Carries a 20 N ink-jet head or sensor, whose hoses pull 30 N, out past the end of the upper slide of a hand-set stage.
- Datum: lead screw axis at mid-carriage; x along the travel, away from the knob; z up.
- Head: M6 threads at (32.5, ±16), (33, 0), (40.5, ±7.5), (42.5, ±16), (48, 0), (51, ±11), (62, ±10). Screw ends may come through by up to 6 mm.
- Guides: 7 mm rods at y = ±10, z = 0, with two bonded bushes on each, 8.95 mm outside and 10 mm long.
- Drive: bonded nut, 8.95 x 20 mm, centred on the datum; its M7 x 1 lead screw runs right through the carriage.
- End blocks 101 mm apart, tops at z = 6; the head must pass over the far one. Base top at z = -7.5.
- M5 x 0.8 locking screws press on the rods from both sides at x = 0.
- Travel at least 60 mm, with up to 1,000 N along x at the stops; top no higher than z = 25. Sag matters.
- 1,500 a year.

Every joint between guides and head would add give, so carriage, riser and platform are one piece, milled from 6061-T6 bar.

The carriage body is 34 mm long and 11 mm high, for 67 mm of travel. At its far end a 6 mm riser lifts a platform 60 x 40 x 6 mm, from x = 11 to 71. The platform's underside is at z = 13.5, which is 7.5 mm over the end block and clears screw ends of 6 mm.

At worst the hoses pull straight down, which makes 50 N at the outer holes. The riser then sees 50 x (62 - 14)/240 = 10 MPa. The platform itself bends 50 x 45³/(3 x 69,000 x 720) = 0.031 mm, and the lean of the riser's free 8 mm adds 50 x 48² x 8/(69,000 x 720) = 0.019 mm. The head sinks 0.05 mm in all, so 6 mm is enough for both.

The bush bores are 9 mm right through, with 1 mm of wall above and below. The nut's bore stops at a step 10 mm past the middle, then narrows to 7.5 mm. All three are bored in one set-up. Twelve M6 threads go through the platform, and an M5 hole on each side reaches a rod.

The model, in CadQuery:

```python
"""Platform carriage. Carriage, riser and platform in one piece."""

import cadquery as cq

SLIDE_W = 40
M5 = 5
M6 = 6
ROD_Y = 10
BORE_D = 9
NUT_L, NUT_PASSAGE_D = 20, 7.5  # the nut seats on a step in its bore
CAR_L, CAR_BELOW, CAR_ABOVE, CAR_R = 34, 5.5, 5.5, 1
TABLE_L, TABLE_T, TABLE_TOP, RISER_T, TABLE_EDGE = 60, 6, 19.5, 6, 0.5
RISER_X = CAR_L / 2 - RISER_T
TABLE_PATTERN = [(21.5, 16), (31.5, 16), (22, 0), (29.5, 7.5), (37, 0), (40, 11), (51, 10)]  # M6, from the riser
TABLE_HOLES = sorted({(RISER_X + x, side * y) for x, y in TABLE_PATTERN for side in (1, -1)})
LOCK_D = M5
ROD_HOLES = [(ROD_Y, 0), (-ROD_Y, 0)]


def carriage_holes():
    """Seats for the nut and the guide bushes, and a tapped lock hole to each rod."""
    holes = (
        cq.Workplane("YZ", origin=(-CAR_L / 2, 0, 0))
        .pushPoints(ROD_HOLES)
        .circle(BORE_D / 2)
        .extrude(CAR_L)
        .moveTo(0, 0)
        .circle(NUT_PASSAGE_D / 2)
        .extrude(CAR_L)
        .moveTo(0, 0)
        .circle(BORE_D / 2)
        .extrude((CAR_L + NUT_L) / 2)
    )
    for y in (-ROD_Y, SLIDE_W / 2):
        lock = cq.Workplane("XZ", origin=(0, y, 0)).circle(LOCK_D / 2).extrude(SLIDE_W / 2 - ROD_Y)
        holes = holes.union(lock)
    return holes


left, right, under = -CAR_L / 2, RISER_X + TABLE_L, TABLE_TOP - TABLE_T
carriage = (
    cq.Workplane("XZ")
    .polyline([(left, -CAR_BELOW), (-left, -CAR_BELOW), (-left, under), (right, under), (right, TABLE_TOP),
               (RISER_X, TABLE_TOP), (RISER_X, CAR_ABOVE), (left, CAR_ABOVE)])
    .close()
    .extrude(SLIDE_W / 2, both=True)
    .edges("|Z and (<X or >X)")
    .fillet(CAR_R)
    .faces(">Z")
    .edges("not <X")
    .chamfer(TABLE_EDGE)
    .cut(carriage_holes())
    .copyWorkplane(cq.Workplane("XY", origin=(0, 0, TABLE_TOP)))
    .pushPoints(TABLE_HOLES)
    .hole(M6, TABLE_T)  # ISO 261 M6
)

result = carriage
```
